When a running robot lands on its heel, 340 N comes up through a small bearing behind the ankle; this cross-piece holds that bearing's pin and passes the force to two side plates. Take the foot's roll axis at the piece's front face as datum. The steel pin has a 6.03 mm shank, 5 mm long with its last 0.6 mm tapered, pressed in from the front, and the bearing's middle stands 3.2 mm ahead of the face; a post on the foot turns 1 mm in front. The side plates' inner faces lie at ±25 mm and their M3 screws come in 3.5 mm behind the front face, 21 mm above and 7 mm below the axis. The plates end 7 mm behind the face. Make 200 a year.

Pressing a steel pin into a thin block and loading it sideways asks for strong metal round the bore, so I choose 7075 and mill it as a plain block, 50 × 42 × 7 mm.

The bore's lead-in takes 0.3 mm of the shank's 5 mm and the taper 0.6 mm, so 4.1 mm bears. The landing acts 3.2 mm in front of the face and so 5.55 mm from the middle of that seat, a moment of 1.9 N m. Over a 6 × 4.1 mm seat, the direct 14 MPa and the tilting 112 MPa add up to about 126 MPa at the mouth of the bore, which is low for this alloy.

The thickness fills the 7 mm to the ends of the side plates. It also puts the M3 side threads in the middle of the edge, with 2 mm of metal on each side. They are tapped 7 mm deep.

The bore goes right through, with a small lead-in at the front to start the pin straight.

CAD program (FreeCAD, mm):

```python
"""Ankle heel block."""

import FreeCAD as App
import Part
from FreeCAD import Vector

ANKLE_DROP = 12
PITCH = {2: 0.4, 2.5: 0.45, 3: 0.5, 4: 0.7}
LEAD_IN = 0.3
GAP = 1
MOTOR_L = 17.5
COVER_L = 10
IDLER_SEAT = 6

LEG_GEAR_L = 20.5
LEG_BACK = -GAP - LEG_GEAR_L - MOTOR_L - COVER_L
LEG_MID = (GAP - LEG_BACK) / 2  # half the room between the side plates
ANKLE_TOP = 16
ANKLE_BOTTOM = -26
HEEL_BLOCK = 7
ANKLE_SCREWS = (ANKLE_TOP - 7, ANKLE_BOTTOM + 7)
X = Vector(1, 0, 0)
Z = Vector(0, 0, 1)


def block(x, y, z):
    return Part.makeBox(x[1] - x[0], y[1] - y[0], z[1] - z[0], Vector(x[0], y[0], z[0]))


def bore(p, out, d, depth):
    return Part.makeCylinder(d / 2, depth, p, -out)


def seat(p, out, d, depth, lead=LEAD_IN):
    """A bore with a lead-in or countersink."""
    return bore(p, out, d, depth).fuse(Part.makeCone(d / 2 + lead, d / 2, lead, p, -out))


def tapped(p, out, d=3, depth=7):
    """A blind thread, with the tap drill going on beyond it."""
    return bore(p, out, d, depth).fuse(bore(p, out, d - PITCH[d], depth + 1))


def ankle_block(thick):
    """Spans the two side plates; z runs forward along the roll axis from the rear face, so the brief's datum lies at z = 7; y is up."""
    part = block((-LEG_MID, LEG_MID), (ANKLE_BOTTOM + ANKLE_DROP - 2, ANKLE_TOP + ANKLE_DROP - 2), (0, thick))
    for out in (X, -X):
        for z in ANKLE_SCREWS:
            part = part.cut(tapped(out * LEG_MID + Vector(0, z + ANKLE_DROP, HEEL_BLOCK / 2), out))
    return part


part = ankle_block(HEEL_BLOCK)
part = part.cut(seat(Vector(0, 0, HEEL_BLOCK), Z, IDLER_SEAT, HEEL_BLOCK))

result = part.removeSplitter()
Part.show(result)
```
